Design the door leaf for a wall-mounted transfer switch, 3,000 a year. The owner reads lamps and presses a button on it; only an electrician opens it.

The opening is 202 × 272 mm, and its centre at the frame's front face is the datum. Door stops stand 16 mm behind that face and reach 11 mm into the opening. Gaps round the door may be 2.5 mm at most.

The door turns on two upright 4 mm pins, one at the top and one at the bottom, 8 mm in from the opening's left side and 7 mm behind the frame's front. It must open at least 90°.

It carries, as x right and z up:
- four lamps with M10 necks at x = -52, z = 18, 46, 74 and 102
- a standard 22 mm button at 0, -68
- a 19 mm cam lock with upright flats 16 mm apart at 65, 0

Locked, it must stay shut when its edge is tugged with 50 N. Indoors, IP30.

A stiff, flat front with narrow gaps suggests a folded tray: 197 × 267 mm, leaving 2.5 mm all round. It is laser cut from 0.91 mm DC01, bent on a press brake and powder coated. The turned edges stiffen the sheet against the 50 N tug and give the hinge pins their 4.3 mm holes.

The edges differ in depth. The lock side is 15 mm deep and, with the front face 1 mm inside the frame, rests on the stop. The others are 12.5 mm. On the hinge side this matters: the rear corner swings at √(5.5² + 6.5²) = 8.5 mm round the pin, and the stop is 9 mm behind it. A 15 mm edge would swing at 10.5 mm and jam. The rounded front bend swings at 7.4 mm and clears the frame, 8 mm away.

The lock hole is 19.3 mm with flats at 16.3 mm, so the lock cannot turn with its key. Lamp holes are 10.3 mm and the button hole 22.5 mm. Small open notches at the corners keep the bends apart.

The model, in FreeCAD:

```python
"""Door. A tray; the edge on the lock side is deeper and meets the door stop.

The origin is on the door's front face, 1 mm behind the brief's datum; x is right, y rearward and z up.
"""

from math import cos, radians

import FreeCAD as App
import Part
from FreeCAD import Vector

WIDTH = 250
HEIGHT = 320
UNDERSIDE = 8  # of the cabinet, above the product's lowest point
MID = UNDERSIDE + HEIGHT / 2
SHEET = 0.91
BEND = 2 * SHEET
FRAME = 24
RECESS = 16
OPEN_X, OPEN_Z = WIDTH / 2 - FRAME, HEIGHT / 2 - FRAME
DOOR_GAP, DOOR_Y, DOOR_EDGE = 2.5, 1, 12.5
DOOR_X, DOOR_Z = OPEN_X - DOOR_GAP, OPEN_Z - DOOR_GAP
HINGE_X = -93
HINGE_Y = 7
PIN_HOLE = 4.3
LAMP_X, LAMP_ZS, LAMP_HOLE = -52, [270 - 28 * i for i in range(4)], 10.3
BUTTON_Z = 100
BUTTON_HOLE = 22.5
LOCK_X = 65
LOCK_HOLE = 19.3
LOCK_FLATS = 16.3


def folded(x, left, right, z):
    """Sheet from -x to x and -z to z, with its sides folded up to y = left and y = right."""
    inside, flat = x - SHEET, x - BEND

    def line(x0, y0, x1, y1):
        return Part.LineSegment(Vector(x0, y0, -z), Vector(x1, y1, -z)).toShape()

    def bend(side, r):
        k = r * cos(radians(45))
        return Part.Arc(
            Vector(side * (flat + r), BEND, -z),
            Vector(side * (flat + k), BEND - k, -z),
            Vector(side * flat, BEND - r, -z),
        ).toShape()

    section = Part.Wire([
        line(-x, left, -x, BEND),
        bend(-1, BEND),
        line(-flat, 0, flat, 0),
        bend(1, BEND),
        line(x, BEND, x, right),
        line(x, right, inside, right),
        line(inside, right, inside, BEND),
        bend(1, SHEET),
        line(flat, SHEET, -flat, SHEET),
        bend(-1, SHEET),
        line(-inside, BEND, -inside, left),
        line(-inside, left, -x, left),
    ])
    return Part.Face(section).extrude(Vector(0, 0, 2 * z))


def door_holes():
    z0, depth = -2 * SHEET, 3 * SHEET
    holes = [Part.makeCylinder(LAMP_HOLE / 2, depth, Vector(LAMP_X, z - MID, z0)) for z in LAMP_ZS]
    holes.append(Part.makeCylinder(BUTTON_HOLE / 2, depth, Vector(0, BUTTON_Z - MID, z0)))
    lock = Part.makeCylinder(LOCK_HOLE / 2, depth, Vector(LOCK_X, 0, z0))
    flats = Part.makeBox(LOCK_FLATS, 2 * LOCK_HOLE, depth, Vector(LOCK_X - LOCK_FLATS / 2, -LOCK_HOLE, z0))
    holes.append(lock.common(flats))
    # stand them up in the door, y becoming z
    return [hole.rotated(Vector(0, 0, 0), Vector(1, 0, 0), 90) for hole in holes]


relief = BEND + 0.5
sides = folded(DOOR_X, DOOR_EDGE, RECESS - DOOR_Y, DOOR_Z - relief)
ends = folded(DOOR_Z, DOOR_EDGE, DOOR_EDGE, DOOR_X - relief)
ends = ends.rotated(Vector(0, 0, 0), Vector(0, 1, 0), 90)
part = sides.fuse(ends).removeSplitter()

for hole in door_holes():
    part = part.cut(hole)
part = part.cut(Part.makeCylinder(PIN_HOLE / 2, 2 * DOOR_Z, Vector(HINGE_X, HINGE_Y - DOOR_Y, -DOOR_Z)))

result = part
Part.show(result)
```
